A small syringe lies level between two horizontal plates, and its flange is trapped in slots in both. It still needs support 11.8 mm further back along the barrel, and the plates need holding 15 mm apart. One upright piece should do both.

The barrel is 10.2 mm outside, with its axis midway between the plates. Each plate is 17 mm wide and 2.5 mm thick, with a slot on the centreline, 5.7 mm across the barrel and 2.7 mm along it. Two 2.3 mm screws, 7.5 mm either side of the axis, draw the plates together. Their centres are 3 mm ahead of your middle plane.

The cylinder's 10.3 N goes into the flange; you carry only the barrel's side load and the screws' squeeze. The syringe must slide out when the bracket is opened. 20,000 a year.

The plates' slots are 2.7 mm wide, so 2.5 mm plywood suits. It also leaves 0.6 mm between the collar's front face and the two screws.

The body is 15 mm high, which sets the distance between the plates, and as wide as they are, 17 mm. The screws squeeze it on its shoulders, 5.75 mm long on each side of the tenon. They pull 1.75 mm ahead of its front face, so turn them only until the plates meet the shoulders; tighter, they tip the plates toward each other at the flange.

A tenon 5.5 mm wide at top and bottom reaches 2.5 mm, just through each plate. It is loose by 0.2 mm and takes no glue, since the screws hold the stack and the bracket has to open.

The laser-cut bore is 10.6 mm, 0.4 mm over the barrel, so the syringe slides through by hand. Above and below it 4.7 mm of wood remains through the tenons, 2.7 mm at the corners of their roots, and 3.2 mm at the sides.

CAD program (CadQuery, mm):

```python
"""Bracket collar, drawn lying flat: X across the barrel, Y up, Z along the barrel toward its flange.
The origin is on the barrel's axis, in the collar's rear face."""

import cadquery as cq

PLY = 2.5           # model makers' basswood plywood
LEAD_IN = 0.4       # cut off the tenons' corners
SMALL_TENON = 5.5
BRACKET_W = 17
COLLAR_H, COLLAR_BORE = 15, 10.6


def tenon(length, width):
    """A tongue with its corners cut."""
    return cq.Workplane("XY").rect(length, width).extrude(PLY).edges("|Z").chamfer(LEAD_IN)


collar = (
    cq.Workplane("XY")
    .rect(BRACKET_W, COLLAR_H)
    .extrude(PLY)
    .union(tenon(SMALL_TENON, COLLAR_H + 2 * PLY))
    .faces(">Z")
    .workplane(origin=(0, 0, PLY))
    .hole(COLLAR_BORE)
)

result = collar
```
